Each end of an indoor carrier has a radar sensor that must stand off the frame's end plate, close behind a cover. The sensor is 100 wide, 45 deep and 80 high, weighs 0.45 kg, and has four M5 threads in its underside on an 80 x 26 mm pattern. With the end plate's face as y 0 and the sensor's underside as z 0, its middle belongs at y 74.5 on the vehicle's centreline, and the cover's inner face is at y 104.6. Nothing metal may stand in front of it. The end plate can be tapped M6 within 200 mm of the centreline, from z 10 upward. It should be possible to take the sensor and its support off together from the front. Yearly need: 120.

For a load of under 5 N, one bent strip is enough. It is laser-cut from 3.04 mm galvanised sheet, which needs no paint, 160 mm wide and bent once, with an inside radius equal to its thickness.

The shelf reaches out to y 97, exactly under the sensor's front face. So there is no lip in the radar's view, and 7.6 mm remains to the cover. Four 5.5 mm holes let the sensor be screwed on from below.

The back rises 80 mm. Its four 6.6 mm holes are at x ±62, z 29 and 61. The sensor ends at x ±50, so an M6 cap head clears it by 7 mm, and a key goes straight in beside it. That is why the strip is wider than the sensor: sensor and bracket come away together without disturbing the screws underneath.

The model, in FreeCAD:

```python
"""Scanner bracket."""

import math

import FreeCAD as App
import Part
from FreeCAD import Vector

SIDES = (1, -1)


def corners(width, depth, x=0, y=0):
    return [(x + a * width / 2, y + b * depth / 2) for a in SIDES for b in SIDES]


TRAY_SHEET = 3.04
PLATE_10 = 9.53
CLEAR = {3: 3.4, 4: 4.5, 5: 5.5, 6: 6.6, 8: 9, 10: 11, 12: 13.5, 16: 17.5}  # ISO 273 medium
BEAM_END = 1156
END_FACE = BEAM_END + PLATE_10
SCANNER, SCANNER_Y, SCANNER_Z, SCANNER_SCREWS = (100, 45, 80), 1240, 214, corners(80, 26)
SHELF_W, SHELF_H, SHELF_SCREWS = 160, 80, corners(124, 32, 0, SCANNER_Z + 45)
Y = Vector(0, 1, 0)


def bent_strip(depth, height, thickness, length):
    """Sheet bent once, its back at y = 0 and its shelf's top at z = 0, one thickness inside the bend, and so long in x."""
    x = -length / 2
    inner, outer = thickness, 2 * thickness
    bend_y, bend_z = outer, inner

    def bend(radius):
        d = radius * math.sqrt(0.5)
        return Part.Arc(
            Vector(x, bend_y - radius, bend_z),
            Vector(x, bend_y - d, bend_z - d),
            Vector(x, bend_y, bend_z - radius),
        ).toShape()

    shelf = Part.makePolygon([
        Vector(x, bend_y, -thickness),
        Vector(x, depth, -thickness),
        Vector(x, depth, 0),
        Vector(x, bend_y, 0),
    ])
    upright = Part.makePolygon([
        Vector(x, thickness, bend_z),
        Vector(x, thickness, height),
        Vector(x, 0, height),
        Vector(x, 0, bend_z),
    ])
    profile = Part.Wire([bend(outer)] + shelf.Edges + [bend(inner)] + upright.Edges)
    return Part.Face(profile).extrude(Vector(length, 0, 0))


def make_scanner_bracket():
    """Its back is y = 0 and its shelf's top z = 0."""
    reach = SCANNER_Y - END_FACE
    bracket = bent_strip(reach + SCANNER[1] / 2, SHELF_H, TRAY_SHEET, SHELF_W)
    holes = [
        Part.makeCylinder(CLEAR[5] / 2, TRAY_SHEET, Vector(x, reach + y, -TRAY_SHEET))
        for x, y in SCANNER_SCREWS
    ]
    holes += [
        Part.makeCylinder(CLEAR[6] / 2, TRAY_SHEET, Vector(x, 0, z - SCANNER_Z), Y)
        for x, z in SHELF_SCREWS
    ]
    return bracket.cut(holes)


result = make_scanner_bracket()
Part.show(result)
```
